A toy launcher holds a soft dart against a 5.3 N spring until a finger presses this part. It slides square across the barrel. Datum: the barrel's axis; the finger side is positive.

- Dart: 4.4 mm across, with a groove 2.8 mm across and about 3 long at full depth where this part crosses it. The tail tapers to 1.8 mm and is pushed in from the muzzle.
- Launcher: a slot 2.3 mm long along the barrel and 8 across it, from −6.45 to +8.1. From +6.3 outward, an opening 7.4 along the barrel and 3.4 across, into which the finger piece sinks. The body's outside is at about +10.3.
- Return spring: 3.4 mm outside, pressing from below at −5 with about 1.2 N.
- Pressing by 1.4 mm must free the dart; pushing a dart in must latch it without touching the trigger.
- It can't fall out.
- 100,000 a year.

A plate with a window does both jobs: the dart passes through it, and one edge of the window is the latch. It is moulded in ABS in one piece with the finger piece.

The plate is 2 mm thick and 7.6 wide. At rest the window's lower edge stands at −1.5, so it catches the dart's 2.2 mm radius by 0.7 mm. Pressed by 1.4 it lies at −2.9 and clears the dart by 0.7, while the upper edge, then at +2.5, still clears it by 0.3. The tail's 0.9 mm radius enters inside the resting edge, and its taper pushes the plate down until the groove arrives and the spring snaps it back.

The plate's shoulder at +8 is wider than the opening, so the trigger stays in. The finger piece is 3 mm wide. Along the barrel it measures 7.3 up to +10.5 and tapers from there to 4.4 at its end, at +19. That is about 8.7 mm proud, easy to find and far more than the travel.

The finger piece's root goes down to +5.9, astride the plate, with its sides straight up to +10.5. If it only met the plate's end, over 3 × 2 mm, about 7 N along the barrel at its tip (40 MPa × 2 mm³ / 11 mm), as when a child pulls it like a gun's trigger, would bring the ABS to yield and could end in snapping it off. With the long root the opening's walls take the pull: with 0.1 mm of play over 4.4 mm the root tips by only 1.3°, which bends the plate in its slot by about 0.15 mm. The finger piece itself, 3 × 7.3 mm at the opening's mouth, yields only at about 120 N (40 MPa × 27 mm³ / 8.7 mm).

This asks two things of the launcher's designer. The opening must start at +4.3 instead of +6.3, or the root doesn't fit; pressed by 1.4 it then stands at +4.5, with 0.2 to spare. And on the opening's muzzle side the launcher is hollow from +5.4 to about +8.7, just where the root leans when the finger piece is pulled back, so it must get a wall 1.5 mm thick there.

The part in CadQuery (millimetres):

```python
"""Trigger. It slides across the barrel; the edge of its window stands in the dart's groove."""

import cadquery as cq

DART_D = 4.4
LATCH_T = 2
LATCH_FOOT = -5

hook = 0.7 - DART_D / 2
window = (
    cq.Workplane("XY", origin=(hook, 0, 0))
    .box(5.4, DART_D + 0.4, LATCH_T, centered=(False, True, True))
    .edges("|Z")
    .fillet(1.6)
)
trigger = (
    cq.Workplane("XY", origin=(LATCH_FOOT, 0, 0))
    .box(8 - LATCH_FOOT, 2 * 3.8, LATCH_T, centered=(False, True, True))
    .cut(window)
)

# The finger piece; the launcher's opening guides its straight root and takes a pull along the barrel
finger = (
    cq.Workplane("XZ")
    .polyline([(5.9, -3.65), (10.5, -3.65), (19, -2.2), (19, 2.2), (10.5, 3.65), (5.9, 3.65)])
    .close()
    .extrude(1.5, both=True)
)

result = trigger.union(finger)
```
